Closes a hobby servo's gear room and steadies its shafts. Datum: case centre on the table, y toward the lead, z up, mm.
- Case below: 19.6×40.1 at its seam, z26; lip 18.86×39.36, 0.7 high.
- Tray at z26: cut-out 20.5×41; M3 screws on 10×49.5 or 10×48.
- Tapping screws, Ø2, at (±7.8, ±18.05), tips z31.7.
- Pins Ø1.5, up to 42 N sideways: y−0.8, tip z34.8, gear cup Ø4.2 with floor z32.6; y−10.25, tip z35.1, gear top z33.5.
- Bush Ø9×2.5, y10.3, underside z34.5, 52 N sideways; Ø6 shaft.
- Gears: Ø17.1 at y10.3 up to z30.4; Ø15 at y−0.8 up to z33.5.
- Lug on the shaft: 2.4 wide, radius 7, top z33.4, toward +y at centre; stop it at ±100° under 53 N.
- Horn sweeps above z39.
- Label 16.1×10.4 at y−7.7.
- 200,000 a year.

The cover is the upper bearing plate as well as the lid, so it is moulded in stiff PA6-GF30. Walls are 1.15 mm, which leaves about 0.26 mm on each side of the largest gear and 0.21 mm at the end wall toward the lead.

Sockets for both pins hang from the ceiling and are 0.01 mm larger than the pins. One socket boss is 3.6 mm across at its root, so it reaches into the gear's cup. The bush presses 0.015 mm tight into a bored boss and seats at z37. The outside rises to z38.1 there, below the horn.

Two ribs start 4.6 mm from the shaft axis and reach down to z31. They overlap the lug by 2.4 mm in radius and height, and buttresses back them.

The tabs are 2.4 mm thick with a central rib. Their 4.6 mm holes sit on 49.5 mm and still pass M3 screws on 48 mm, with 0.05 mm to spare. They open outward through 2.6 mm slots. The skirt fits the case lip within 0.02 mm a side to keep the bearings aligned.

CAD program (build123d, mm):

```python
"""Top cover."""

import math
from collections import namedtuple
from build123d import *

CASE_W, CASE_L, CASE_R = 20, 40.5, 1.5
WALL = 1.15
DRAFT, COVER_DRAFT, BOSS_DRAFT, DISH_DRAFT = 0.5, 1, 5, 30
EDGE_R, BLEND_R = 0.3, 0.2
UPPER_SEAM_Z = 26
LIP_H = 0.7
UPPER_SKIRT = 0.55
LEAD_IN = 0.3
ROOT_R = 0.3  # inside corners of the mouldings
LOCATING_PLAY = 0.01  # of the pins in their sockets, on the diameter
PRESS = 0.015  # of the bush in its boss, on the diameter
SCREW_X, SCREW_Y = 7.8, 18.05
CASE_SCREW_L = 30
SCREW_HEAD_H = 1.66
SCREW_PILOT_D = 1.6
POST_D = 3.8
CORNERS = [(sx * SCREW_X, sy * SCREW_Y) for sx in (1, -1) for sy in (1, -1)]
Stage = namedtuple("Stage", "module pinion wheel angle shift backlash")
STAGE_2 = Stage(0.35, 9, 45, 25, 0.3, 0.04)  # 25 degrees gives the plastic teeth roots that bear the stall torque
STAGE_4 = Stage(0.6, 10, 27, 25, 0.25, 0.02)
OUTPUT_Y = 10.3
MIDDLE_Y = OUTPUT_Y - STAGE_4.module * (STAGE_4.pinion + STAGE_4.wheel) / 2
SECOND_Y = MIDDLE_Y - STAGE_2.module * (STAGE_2.pinion + STAGE_2.wheel) / 2
OVERRUN = 10
SHELF_Z, PLATFORM_Z, TOP_Z = 34.1, 36, 36.4
SHOULDER_Y = (-12.2, -1.7, 15.7)  # the shoulder starts to rise, reaches the platform, starts to fall
REAR_Z = 34.5
RAMP_Y, PLATFORM_Y = -16.2, -14
PLATFORM_FOOT_W, PLATFORM_W = 18.4, 17.6
PLATE_W, PLATE_Y, PLATE_R = 18, (-0.6, 17.7), 0.6
PIP_D, PIP_Z, ARCH_D = 3.9, 36.7, 5.5
LABEL_W = 16.1
LABEL_L = 10.4
LABEL_Y = -7.7
LABEL_SINK, LABEL_GAP = 0.2, 0.1
BOSS_FOOT_D, BOSS_TOP_D, BOSS_Z = 13, 11.8, 38.1
BOSS_DISH_D, BOSS_DISH, SHAFT_HOLE_D = 10.4, 0.1, 6.3
TAB_SPAN, TAB_W, TAB_T, TAB_R = 54.5, 17.8, 2.4, 1.5
MOUNT_X, MOUNT_Y, MOUNT_D, MOUNT_SLOT = 10, 49.5, 4.6, 2.6  # standard-size servo mount; the wide holes also take M3 screws on a 48 x 10 tray
TAB_RIB_W, TAB_RIB_H, TAB_RIB_END = 1.1, 0.7, 26.4
ROOF = 1.1
CEILING_Z = PLATFORM_Z - ROOF
VAULT_W = 15.4  # room under the label platform
SOCKET_BOSS_D = 3.6
BUSH_BOSS_D, BUSH_BOSS_Z = 11.2, 34.4
STOP_X, STOP_T, STOP_Z, BUTTRESS_L = 4.6, 1.1, 31, 2.2
DECK_Z = 22.4
PAD_H = 0.3
PIN_D, LONG_PIN_L, SHORT_PIN_L = 1.5, 13.8, 9.8
LONG_PIN_Z, SHORT_PIN_Z = 21, 25.3
PIN_LEAD_IN, END_PLAY = 0.15, 0.15
WHEEL_GAP, GEAR_FLOAT = 0.5, 0.15  # between the fast wheels where they overlap, and under the pin sockets of the cover
GEAR_1_Z, GEAR_1_FACE = DECK_Z + PAD_H, 1
GEAR_2_Z = GEAR_1_Z + GEAR_1_FACE + WHEEL_GAP
GEAR_2_FACE = 1.5
GEAR_2_H = 9.3
GEAR_3_Z = GEAR_2_Z + GEAR_2_FACE + WHEEL_GAP
GEAR_3_BORE_L = 6.4
SHORT_SOCKET_Z, LONG_SOCKET_Z = GEAR_2_Z + GEAR_2_H + GEAR_FLOAT, GEAR_3_Z + GEAR_3_BORE_L + GEAR_FLOAT
COLLAR_Z = 34.4
LUG_W = 2.4
BUSH_D, BUSH_H, OUTPUT_FLOAT = 9, 2.5, 0.1
BUSH_Z = COLLAR_Z + OUTPUT_FLOAT
BUSH_SEAT_Z = BUSH_Z + BUSH_H
ON_BASE = (Align.CENTER, Align.CENTER, Align.MIN)


def level(z):
    return Plane.XY.offset(z)


def lean(height, draft=DRAFT):
    """How far a drafted wall moves in over that height."""
    return height * math.tan(math.radians(draft))


def edges_at(builder, z, d=None):
    """The edges that lie at height z; with d, only the circle of about that diameter."""
    found = builder.edges().filter_by(lambda e: all(abs((e @ t).Z - z) < 0.001 for t in (0, 0.5, 1)))
    return found if d is None else found.filter_by(GeomType.CIRCLE).filter_by(lambda e: abs(2 * e.radius - d) < 0.3)


def case_outline(inset=0):
    """The plan of the case, set in by that much all round."""
    with BuildSketch() as outline:
        RectangleRounded(CASE_W - 2 * inset, CASE_L - 2 * inset, max(CASE_R - inset, 0.6))
    return outline.sketch


def case_room(inset, post_d=POST_D):
    """The plan of the room inside the case, between the four screw posts."""
    with BuildSketch() as room:
        Rectangle(CASE_W - 2 * inset, CASE_L - 2 * inset)
        with Locations(*[(x + math.copysign(post_d / 2, x), y + math.copysign(post_d / 2, y)) for x, y in CORNERS]):
            RectangleRounded(2 * post_d, 2 * post_d, post_d / 2, mode=Mode.SUBTRACT)
    return room.sketch


def drafted_room(inset, mouth_z, floor_z):
    """That room as a solid, narrowing from its mouth to its floor, which it meets in a radius."""
    narrower = lean(abs(floor_z - mouth_z))
    with BuildPart() as room:
        loft([level(mouth_z) * case_room(inset), level(floor_z) * case_room(inset + narrower, POST_D + 2 * narrower)], ruled=True)
        fillet(edges_at(room, floor_z), ROOT_R)
    return room.part


def shoulder_profile(drop=0):
    """The side view of the top cover's shoulders, lowered by drop."""
    rise, crest, fall = SHOULDER_Y
    end, foot = CASE_L / 2, UPPER_SEAM_Z - 1
    with BuildSketch(Plane.YZ) as profile:
        Polygon((-end - 1, foot), (end + 1, foot), (end + 1, REAR_Z - drop), (end, REAR_Z - drop), (fall, PLATFORM_Z - drop),
                (crest, PLATFORM_Z - drop), (rise, SHELF_Z - drop), (-end - 1, SHELF_Z - drop), align=None)
    return profile.sketch


def peg(d, z0, z1, places=((0, 0),), draft=DRAFT, mode=Mode.ADD):
    """Drafted round bosses or holes of the part being built: d across at z0, narrowing toward z1."""
    with Locations(*[Location((x, y, z0), (0 if z1 > z0 else 180, 0, 0)) for x, y in places]):
        if draft:
            Cone(d / 2, d / 2 - lean(abs(z1 - z0), draft), abs(z1 - z0), align=ON_BASE, mode=mode)
        else:
            Cylinder(d / 2, abs(z1 - z0), align=ON_BASE, mode=mode)


def mouth(d, z, way, places=((0, 0),), size=LEAD_IN):
    """A 45 degree lead-in on holes of that diameter, which open at z and run along way (1 up, -1 down)."""
    peg(d + 2 * size, z, z + way * 2 * size, places, draft=45, mode=Mode.SUBTRACT)


def top_rim(builder):
    """The edges where the upright walls meet the faces that look up."""
    upward = builder.faces().filter_by(lambda face: face.normal_at().Z > 0.5)
    edges = [edge for face in upward for edge in face.edges()]
    return [edge for edge in edges if sum(edge.is_same(other) for other in edges) == 1]


output, middle, second = (0, OUTPUT_Y), (0, MIDDLE_Y), (0, SECOND_Y)
with BuildPart() as room:
    add(drafted_room(WALL, UPPER_SEAM_Z, PLATFORM_Z))
    extrude(shoulder_profile(ROOF), amount=CASE_W, both=True, mode=Mode.INTERSECT)
    fillet(top_rim(room), ROOT_R)
    with BuildSketch(Plane.YZ):
        Polygon((RAMP_Y + ROOF / 2, SHELF_Z - ROOF), (0, SHELF_Z - ROOF), (0, CEILING_Z), (PLATFORM_Y + ROOF / 2, CEILING_Z), align=None)
    extrude(amount=VAULT_W / 2, both=True)

with BuildPart() as cover:
    # Body, with its end shelf and sloping shoulders
    extrude(level(UPPER_SEAM_Z) * case_outline(), amount=TOP_Z - UPPER_SEAM_Z, taper=COVER_DRAFT)
    extrude(shoulder_profile(), amount=CASE_W, both=True, mode=Mode.INTERSECT)
    fillet(top_rim(cover), EDGE_R)

    # Label platform and its ramp, with blended edges
    with BuildPart() as platform:
        with BuildSketch(level(SHELF_Z)):
            with Locations((0, RAMP_Y)):
                Rectangle(PLATFORM_FOOT_W, -RAMP_Y, align=(Align.CENTER, Align.MIN))
        with BuildSketch(level(PLATFORM_Z)):
            with Locations((0, PLATFORM_Y)):
                Rectangle(PLATFORM_W, -PLATFORM_Y, align=(Align.CENTER, Align.MIN))
        loft(ruled=True)
        fillet(platform.edges().filter_by(lambda e: e.center().Z > SHELF_Z + BLEND_R and e.center().Y < -BLEND_R), BLEND_R)

    # Raised plate round the shaft, with the arch at the pip and a sloping rear edge
    with BuildPart() as plate:
        with BuildSketch(level(REAR_Z - 1)):
            with Locations((0, PLATE_Y[0])):
                RectangleRounded(PLATE_W, CASE_L / 2 - PLATE_Y[0], PLATE_R, align=(Align.CENTER, Align.MIN))
            with Locations(middle):
                Circle(ARCH_D / 2, mode=Mode.SUBTRACT)
        extrude(amount=TOP_Z - REAR_Z + 1)
        with BuildSketch(Plane.YZ):
            Polygon((PLATE_Y[1], TOP_Z), (CASE_L / 2 - EDGE_R - 0.2, REAR_Z), (CASE_L / 2 - EDGE_R - 0.2, REAR_Z - 2),
                    (CASE_L, REAR_Z - 2), (CASE_L, TOP_Z), align=None)
        extrude(amount=CASE_W, both=True, mode=Mode.SUBTRACT)
        fillet(edges_at(plate, TOP_Z), BLEND_R)
    peg(PIP_D, PLATFORM_Z, PIP_Z, [middle], draft=BOSS_DRAFT)
    fillet(edges_at(cover, PIP_Z), BLEND_R)
    with Locations((0, LABEL_Y, PLATFORM_Z - LABEL_SINK)):
        Box(LABEL_W + 2 * LABEL_GAP, LABEL_L + 2 * LABEL_GAP, 2, align=ON_BASE, mode=Mode.SUBTRACT)

    # Shaft boss
    with Locations((*output, TOP_Z)):
        Cone(BOSS_FOOT_D / 2, BOSS_TOP_D / 2, BOSS_Z - TOP_Z, align=ON_BASE)
    fillet([e for e in cover.edges().filter_by(GeomType.CIRCLE) if BOSS_TOP_D - 0.1 < 2 * e.radius < BOSS_FOOT_D + 0.1], EDGE_R)
    peg(BOSS_DISH_D, BOSS_Z, BOSS_Z - BOSS_DISH, [output], draft=DISH_DRAFT, mode=Mode.SUBTRACT)

    # Mounting tabs, each with two open holes, blended top edges and a rib
    with BuildPart() as tabs:
        with BuildSketch(level(UPPER_SEAM_Z)):
            RectangleRounded(TAB_W, TAB_SPAN, TAB_R)
            with GridLocations(MOUNT_X, MOUNT_Y, 2, 2):
                Circle(MOUNT_D / 2, mode=Mode.SUBTRACT)
            with GridLocations(MOUNT_X, TAB_SPAN, 2, 2):
                Rectangle(MOUNT_SLOT, TAB_SPAN - MOUNT_Y, mode=Mode.SUBTRACT)
        extrude(amount=TAB_T, taper=COVER_DRAFT)
        fillet(tabs.edges().group_by(Axis.Z)[-1], BLEND_R)
    with BuildSketch(Plane.YZ):
        tab_top, root = UPPER_SEAM_Z + TAB_T, CASE_L / 2 - EDGE_R
        Polygon((-TAB_RIB_END, tab_top), (TAB_RIB_END, tab_top), (root, tab_top + TAB_RIB_H), (-root, tab_top + TAB_RIB_H), align=None)
    extrude(amount=TAB_RIB_W / 2, both=True)

    # Gear room, lip and screw pilots
    add(room.part, mode=Mode.SUBTRACT)
    extrude(level(UPPER_SEAM_Z) * case_outline(UPPER_SKIRT), amount=LIP_H, mode=Mode.SUBTRACT)
    peg(SCREW_PILOT_D, UPPER_SEAM_Z, SCREW_HEAD_H + CASE_SCREW_L + 1, CORNERS, draft=0, mode=Mode.SUBTRACT)
    mouth(SCREW_PILOT_D, UPPER_SEAM_Z + LIP_H, 1, CORNERS)

    # Pin sockets and the seat of the bush
    for place, z, top in ((middle, LONG_SOCKET_Z, LONG_PIN_Z + LONG_PIN_L), (second, SHORT_SOCKET_Z, SHORT_PIN_Z + SHORT_PIN_L)):
        peg(SOCKET_BOSS_D, CEILING_Z, z, [place], draft=COVER_DRAFT)
        peg(PIN_D + LOCATING_PLAY, z, top + END_PLAY, [place], draft=0, mode=Mode.SUBTRACT)
        mouth(PIN_D + LOCATING_PLAY, z, 1, [place], PIN_LEAD_IN)
    peg(BUSH_BOSS_D, CEILING_Z, BUSH_BOSS_Z, [output], draft=BOSS_DRAFT)
    peg(BUSH_D - PRESS, BUSH_BOSS_Z, BUSH_SEAT_Z, [output], draft=0, mode=Mode.SUBTRACT)
    mouth(BUSH_D - PRESS, BUSH_BOSS_Z, 1, [output])
    peg(SHAFT_HOLE_D, BUSH_SEAT_Z, BOSS_Z, [output], draft=0, mode=Mode.SUBTRACT)

    # The two ribs that stop the lug of the output gear, each with a buttress
    with BuildSketch(level(CEILING_Z)):
        with Locations(Location(output, -OVERRUN) * Pos(STOP_X, -LUG_W / 2)):
            Rectangle((CASE_W - WALL) / 2 - STOP_X, STOP_T, align=(Align.MIN, Align.MAX))
            Rectangle(STOP_T, BUTTRESS_L, align=(Align.MIN, Align.MAX))
        mirror(about=Plane.YZ)
    extrude(amount=STOP_Z - CEILING_Z, taper=DRAFT)

result = cover.part
```
